- Passes a fingertip's press through the top skin of a small toy aircraft to a switch on the circuit board below.
- Datum: the top of the switch's plunger when released, z up. All neighbours share its axis.
- Switch: plunger 2.0 mm in diameter, 0.15 mm of travel, 1.6 N.
- Skin: arched from side to side, outer face at z = 4.2 on the aircraft's centreline and about 3.6 at the left and right edges of the hole, with a round hole of 7.5 mm at the bottom and 7.6 mm at the top.
- Collar round the hole, inside: 9.3 mm across, lower face at z = 2.15. Below it, a space 11 mm across is free.
- The skin must never hold the switch down, even when the shells close slightly low.
- Load: 1.6 N in use, 10 N from a hard press.
- It goes in from inside and must not fall out.
- It should be found by touch and read as a power button.
- 100,000 a year.

A loose button, trapped between skin and switch, needs no spring or fastener of its own. The switch returns it.

The body is 7.0 mm across, at least 0.25 mm clear of the hole on each side. ABS shrinks little in the mould, so this gap holds. An 8.8 mm flange keeps the button inside. At rest its top lies 0.35 mm under the collar, more than twice the switch's travel, so a shell that sits slightly low still leaves the switch free.

A central stem, 1.7 mm across at its foot, rests on the plunger. A hard press of 10 N puts 10 / 2.27 = 4.4 MPa on it, which ABS carries easily. Round the stem the button is hollow, with a 1.1 mm top and walls of about 1 mm, which limits sink marks on the top face. The stem, 1.9 mm thick where it meets the top, can still leave a shallow one in the middle.

The top stands 0.2 mm proud of the skin on the centreline and about 0.8 mm at the left and right, where the skin falls away, with a rounded edge. A broken ring and bar, sunk 0.2 mm, give the power sign. The mould parts under the flange and opens straight.

The model, in FreeCAD:

```python
"""Button. z = 0 is the top of its flange."""

import FreeCAD as App
import Part
from FreeCAD import Vector

WALL = 1.05
LINE_DEPTH = 0.2
BUTTON_D = 7
BUTTON_TOP = 34.2
BUTTON_SEAT = 31.6
SWITCH_H = 2.5
BOARD_Z = 26.5
BOARD_T = 0.8
BOARD_TOP = BOARD_Z + BOARD_T

top, foot = BUTTON_TOP - BUTTON_SEAT, BOARD_TOP + SWITCH_H - BUTTON_SEAT
r = BUTTON_D / 2
points = [(0, foot), (0.85, foot), (0.95, top - 1.1), (r - 1, top - 1.1), (r - 0.9, -WALL), (r + 0.9, -WALL), (r + 0.9, 0), (r, 0), (r - 0.05, top), (0, top)]
profile = Part.Face(Part.makePolygon([Vector(x, 0, z) for x, z in points + points[:1]]))
button = profile.revolve(Vector(0, 0, 0), Vector(0, 0, 1), 360)
rim = [e for e in button.Edges if isinstance(e.Curve, Part.Circle) and abs(e.CenterOfMass.z - top) < 1e-4]
button = button.makeFillet(0.5, rim)

# a sunk, broken ring for the fingertip
floor = top - LINE_DEPTH
ring = Part.makeCylinder(2.4, LINE_DEPTH, Vector(0, 0, floor))
ring = ring.cut(Part.makeCylinder(1.8, LINE_DEPTH, Vector(0, 0, floor)))
ring = ring.cut(Part.makeBox(2, 2, LINE_DEPTH, Vector(1, -1, floor)))
slot = Part.Wire([
    Part.LineSegment(Vector(0.3, -0.3, floor), Vector(2.3, -0.3, floor)).toShape(),
    Part.Arc(Vector(2.3, -0.3, floor), Vector(2.6, 0, floor), Vector(2.3, 0.3, floor)).toShape(),
    Part.LineSegment(Vector(2.3, 0.3, floor), Vector(0.3, 0.3, floor)).toShape(),
    Part.Arc(Vector(0.3, 0.3, floor), Vector(0, 0, floor), Vector(0.3, -0.3, floor)).toShape(),
])
slot = Part.Face(slot).extrude(Vector(0, 0, LINE_DEPTH))

result = button.cut(ring).cut(slot)
Part.show(result)
```
